The turning head of an impact sprinkler is built round this part, 100,000 a year. Heights are from its lower face, where an M12 x 1 stem enters 14 mm: the jet's axis crosses the stem's at 15.5 mm and rises 22 degrees to an M10 x 1 nozzle, 12 mm long, seated 25 mm out; the swinging arm's hub fills 40.3 to 70.5 mm on a pin along the stem's axis and needs a 122 degree swing and an anchor above for its spring's 1 mm wire; a second pin hangs 30 mm behind from 37.5 mm, its levers stopping on an 18 mm round about the stem's axis; and an M4 screw and a flap's 4 mm rivet sit beside the jet, 50 and 62 mm out. Both pins have 4 mm shanks and 3.6 mm knurled tips, and the part bears 8.3 bar, grit and the arm's blows.

So many seats at odd angles round a bent waterway call for a casting. Brass suits the water, the fine threads and the hammering. I cast CC754S in a metal die that opens sideways, with a sand core for the elbow.

The 18 mm barrel leaves 3 mm of wall outside the stem's thread and is itself the levers' stop. The 15 mm snout leaves 2.5 mm outside the nozzle's thread, where a surge gives 0.83 × 5 / 2.5 = 1.7 MPa. The narrowest passage is 9 mm.

A 6 mm thick bridge rises round the arm to a crown, so the arm's pin is held at both ends. The crown's hole is 4 mm and the post's is reamed to 3.5 mm: the knurled tip passes the first and grips in the second. The rear boss has the same two steps in a blind hole.

A stub on the bridge ends the arm's swing. The outrigger for screw and flap stands 8.5 mm clear of the jet's axis.

The model, in CadQuery:

```python
"""Body; its lower face, from which the brief's heights run, lies at z = 28.5."""

from math import radians, tan
import cadquery as cq

DRAFT = 1
STEM_THREAD = 12
STEM_THREAD_L = 14
FINE_PITCH = 1
BODY_END, BARREL_D, BARREL_TOP, POST_D, POST_TOP = 28.5, 18, 54, 9, 68
JET_Z, JET_ANGLE, SNOUT_D, SNOUT_L = 44, 22, 15, 25
WINDOW_R, BRIDGE_T, CROWN_D, CROWN_Z, BODY_TOP = 14, 6, 20, 100, 105
BUFFER_AT, BUFFER_D, BUFFER_OUT = (-17, 74), 6, 8  # ends the arm's swing
TRIP_X, TRIP_BOSS_D, TRIP_BOSS_Z, TRIP_BOSS_TOP = -30, 13, 66, 80
RIGGER_IN, RIGGER_OUT, RIGGER_W, RIGGER_ROOT, SCREW_AT, SCREW_BOSS, SCREW_FACE, FLAP_AT = 8.5, 14, 10, 17, 50, 8, 18, 62
PIN_D = 4
PIN_L = 43
PIN_HEAD = 7.5
THRUST_T = 0.8
TIP_D = 3.5
TIP_L = 7
NOZZLE_THREAD = 10
NOZZLE_L = 12
SCREW_D = 4
FLAP_SHANK = 4
ARM_Z = 78
COIL_R = 7.5
COIL_TURNS = 8.25
COIL_BEND = 2
COIL_HOLE = 1.3
COIL_AZIMUTH = 165
TRIP_Z = 35
JET = cq.Location((0, 0, JET_Z), (0, -JET_ANGLE, 0))  # x along the jet


def inset(corners, d):
    """The corners of a counter-clockwise polygon with every side moved in by d."""
    points = [cq.Vector(*corner) for corner in corners]
    moved = []
    for a, b, c in zip(points[-1:] + points[:-1], points, points[1:] + points[:1]):
        u, v = (b - a).normalized(), (c - b).normalized()
        moved.append(b + (v - u) * (d / u.cross(v).z))
    return [(p.x, p.y) for p in moved]


def drafted(corners, depth, angle=DRAFT):
    """The polygon extruded both ways from XZ, with walls that lean in by the angle as they leave it."""
    half = (
        cq.Workplane("XZ")
        .polyline(corners).close()
        .workplane(offset=depth)
        .polyline(inset(corners, depth * tan(radians(angle)))).close()
        .loft(ruled=True)
    )
    return half.mirror("XZ", union=True)


def bore(plane, d, depth, taper=0):
    """A round hole or core pin that starts on the plane and runs along its normal."""
    return cq.Workplane(plane).circle(d / 2).extrude(depth, taper=taper)


def below(z):
    return cq.Plane((0, 0, z), (1, 0, 0), (0, 0, -1))


def turned(*outline):
    """A solid of revolution about z from (diameter, z) corners."""
    return (
        cq.Workplane("XZ")
        .polyline([(d / 2, z) for d, z in outline]).close()
        .revolve(360, (0, 0, 0), (0, 1, 0))
    )


SNOUT = cq.Plane(JET * cq.Location((SNOUT_L, 0, 0), (0, -90, 0)))  # on the nozzle's seat, looking in
PIN_DEEP, SHAFT_DEEP = PIN_L + 1, TRIP_Z - THRUST_T + PIN_L - TRIP_BOSS_Z - 0.1  # the trip's shaft bottoms in the drill's point, which sets the trips' end float
SHAFT_GUIDE = SHAFT_DEEP - TIP_L + 0.5
STEM_SEAT = cq.Plane((0, 0, BODY_END), (1, 0, 0), (0, 0, 1))
TAPPED = ((STEM_SEAT, STEM_THREAD, STEM_THREAD_L + 2, STEM_THREAD_L + 4), (SNOUT, NOZZLE_THREAD, NOZZLE_L + 2, SNOUT_L))  # face, thread, its depth, the drill's

# The cored elbow
waterway = bore(STEM_SEAT, STEM_THREAD - FINE_PITCH - 2, BARREL_TOP - 3 - BODY_END).union(
    bore(SNOUT, NOZZLE_THREAD - FINE_PITCH - 2, SNOUT_L)
)

machined = True

# carries diffuser screw and flap beside the jet
plate = (
    cq.Workplane("XZ", origin=((RIGGER_ROOT + FLAP_AT) / 2, -RIGGER_IN, 0))
    .slot2D(FLAP_AT - RIGGER_ROOT + RIGGER_W, RIGGER_W)
    .extrude(RIGGER_OUT - RIGGER_IN, taper=2 * DRAFT)
)
link = (
    cq.Workplane("XZ", origin=(SNOUT_L, 0, 0))
    .slot2D(2 * (SNOUT_L - RIGGER_ROOT) + RIGGER_W + 0.6, RIGGER_W + 0.6)
    .extrude(RIGGER_IN, taper=2 * DRAFT)
)
rigger = (
    plate
    .union(link)
    .union(bore(cq.Plane.named("XZ", (SCREW_AT, -RIGGER_OUT, 0)), SCREW_BOSS, SCREW_FACE - RIGGER_OUT, 2 * DRAFT))
    .cut(
        cq.Workplane("XY", origin=(SNOUT_L, 0, 0))
        .box(FLAP_AT, 2 * RIGGER_IN, 2 * RIGGER_W, centered=(False, True, True))
    )
)

knee, shoulder = CROWN_Z - 3, WINDOW_R + 3.5
bridge = drafted(
    [(WINDOW_R, BARREL_TOP), (WINDOW_R + 5.5, BARREL_TOP + 2), (WINDOW_R + 5.5, ARM_Z), (shoulder, CROWN_Z + 1), (6, BODY_TOP - 1),
     (6, CROWN_Z + 1), (WINDOW_R, knee)],
    BRIDGE_T / 2, 2 * DRAFT,
)
trip_bridge = drafted(
    [(-3, BARREL_TOP - 1), (-3, BARREL_TOP + 6), (-WINDOW_R, POST_TOP), (-WINDOW_R, knee), (-6, CROWN_Z + 1), (-6, BODY_TOP - 1), (-shoulder, CROWN_Z + 1),
     (-WINDOW_R - 6, ARM_Z), (TRIP_X + 4, ARM_Z - 1), (TRIP_X + 4, TRIP_BOSS_Z + 1), (TRIP_X + 7, TRIP_BOSS_Z + 0.5), (-9, BARREL_TOP + 1.5), (-7, BARREL_TOP - 2)],
    BRIDGE_T / 2, 2 * DRAFT,
)

body = (
    turned((0, BODY_END), (BARREL_D, BODY_END), (BARREL_D, BARREL_TOP - 2), (POST_D, BARREL_TOP + 1), (POST_D, POST_TOP), (0, POST_TOP))
    .union(bore(SNOUT, SNOUT_D, SNOUT_L))
    .union(bridge)
    .union(trip_bridge)
    .union(turned((0, CROWN_Z), (CROWN_D, CROWN_Z + 0.6), (CROWN_D, CROWN_Z + 2.8), (CROWN_D - 6, BODY_TOP - 0.8), (PIN_HEAD + 0.5, BODY_TOP), (0, BODY_TOP)))
    .union(
        turned((0, TRIP_BOSS_Z), (TRIP_BOSS_D, TRIP_BOSS_Z + 0.3), (TRIP_BOSS_D, TRIP_BOSS_TOP - 0.3), (0, TRIP_BOSS_TOP))
        .translate((TRIP_X, 0, 0))
    )
    .union(bore(cq.Plane.named("ZX", (BUFFER_AT[0], 0, BUFFER_AT[1])), BUFFER_D, BUFFER_OUT, 2 * DRAFT))
    .union(cq.Workplane(obj=rigger.val().moved(JET)))
    .cut(waterway)
)

if machined:
    for plane, d, tapped, drilled in TAPPED:
        body = body.cut(bore(plane, d, tapped)).cut(bore(plane, d - FINE_PITCH, drilled))
    body = (
        body
        .cut(bore(below(BODY_TOP), PIN_D, BODY_TOP - CROWN_Z + 1))
        .cut(bore(below(BODY_TOP), TIP_D, PIN_DEEP))
        .cut(
            turned((0, 0), (PIN_D, 0), (PIN_D, SHAFT_GUIDE), (TIP_D, SHAFT_GUIDE + 0.15), (TIP_D, SHAFT_DEEP), (0, SHAFT_DEEP + 0.3 * TIP_D))
            .translate((TRIP_X, 0, TRIP_BOSS_Z))
        )
        .cut(
            bore(below(BODY_TOP), COIL_HOLE, BODY_TOP - CROWN_Z)
            .translate((COIL_R, -COIL_BEND, 0))
            .rotate((0, 0, 0), (0, 0, 1), COIL_AZIMUTH - 360 * COIL_TURNS)
        )
    )
    for at, d in ((SCREW_AT, SCREW_D), (FLAP_AT, FLAP_SHANK + 0.1)):
        hole = bore(cq.Plane.named("XZ", (at, 0, 0)), d, SCREW_FACE)
        body = body.cut(cq.Workplane(obj=hole.val().moved(JET)))

result = body
```
